This bracket holds the tail of a linear actuator that raises a mower's dozer blade. Datum: the middle of the flat vertical face that it is bolted to, x forward, z up.

1. That face is the front of a tube 40 mm high with 4 mm corner radii, so the flat is 32 mm high, from z -16 to 16. Two M8 cap screws, at z 9 and -9, are tightened from the front.
2. The tail pin is M8 and lies across the machine at x 30, z -9.
3. The actuator's eye is 27.6 mm wide with a 10 mm end radius. Its gear case starts 13 mm from the pin.
4. The actuator points forward and swings between 34° and 63° below level.
5. It loads the pin with up to 4,000 N, either way along its axis.
6. The place is wet and muddy. 400 are needed a year.

Two cheeks and a back, folded from one 4 mm S355 blank, hold the pin on both sides without a weld. The gap is 28 mm, just over the eye's width.

The cheeks narrow to a 10 mm radius round the 8.2 mm pin hole. That keeps them 3 mm clear of the gear case as it swings. At 4,000 N the metal beside the pin sees 4,000 / (2 x 4 x 11.8) = 42 MPa, and the hole's wall about 62 MPa.

The back is 41 mm high, so it uses the whole seat to resist the tipping moment from a pin 30 mm out. Its two 9 mm holes lie between the cheeks, where a hex key reaches the screws before the actuator is fitted. The 8 mm heads then end 8 mm short of the eye.

Both cheeks are drilled in line after folding, so the pin runs square.

The model, in CadQuery:

```python
"""Bumper clevis."""

import math
import cadquery as cq

CLEAR = {3: 3.4, 4: 4.5, 5: 5.5, 6: 6.6, 8: 9, 10: 11, 12: 13.5}  # ISO 273 medium
RAIL_FRONT = 410
BUMPER_Z = 302
BUMPER_T = 20
CLEVIS_BOLT_PITCH = 18
PIN_HOLE = 8.2
CLEVIS_GAP = 28
DOZER_TAIL = (460, 293)
BUMPER_CLEVIS_T = 4


def polar(start, length, angle):
    """The point at that length and angle from start."""
    return (start[0] + length * math.cos(math.radians(angle)), start[1] + length * math.sin(math.radians(angle)))


def heading(a, b):
    return math.degrees(math.atan2(b[1] - a[1], b[0] - a[0]))


def tangents(circles):
    """For each circle (x, y, r) of an anticlockwise loop, the angle at which the loop leaves it."""
    pairs = zip(circles, [*circles[1:], circles[0]])
    return [heading(a, b) - math.degrees(math.acos((a[2] - b[2]) / math.dist(a[:2], b[:2]))) for a, b in pairs]


def band(plane, *circles):
    """The outline that a band takes round circles (x, y, r), anticlockwise."""
    leaves = tangents(circles)
    loop = cq.Workplane(plane).moveTo(*polar(circles[0], circles[0][2], leaves[-1]))
    for k, circle in enumerate(circles):
        wrap = (leaves[k] - leaves[k - 1]) % 360
        start, middle, end = (polar(circle, circle[2], leaves[k - 1] + wrap * f) for f in (0, 0.5, 1))
        if k:
            loop = loop.lineTo(*start)
        loop = loop.threePointArc(middle, end)
    return loop.close()


def make_bumper_clevis():
    """U for the dozer actuator's tail; the origin is the middle of its back."""
    half, pin = CLEVIS_GAP / 2 + BUMPER_CLEVIS_T, (DOZER_TAIL[0] - RAIL_FRONT - BUMPER_T, DOZER_TAIL[1] - BUMPER_Z)
    length = pin[0] + 10
    gap = (
        cq.Workplane("XY")
        .box(length, CLEVIS_GAP, 60, centered=(False, True, True))
        .edges("|Z and <X")
        .fillet(BUMPER_CLEVIS_T)
        .translate((BUMPER_CLEVIS_T, 0, 0))
    )
    side = (
        band("XZ", (*pin, 10), (14, 15, 6), (-10, 15, 6), (-10, pin[1] - 5, 6))
        .moveTo(*pin)
        .circle(PIN_HOLE / 2)
        .extrude(half, both=True)
    )
    bolts = (
        cq.Workplane("YZ")
        .rarray(1, CLEVIS_BOLT_PITCH, 1, 2)
        .circle(CLEAR[8] / 2)
        .extrude(BUMPER_CLEVIS_T)
    )
    return (
        cq.Workplane("XY")
        .box(length, 2 * half, 48, centered=(False, True, True))
        .edges("|Z and <X")
        .fillet(2 * BUMPER_CLEVIS_T)
        .cut(gap)
        .intersect(side)
        .cut(bolts)
    )


result = make_bumper_clevis()
```
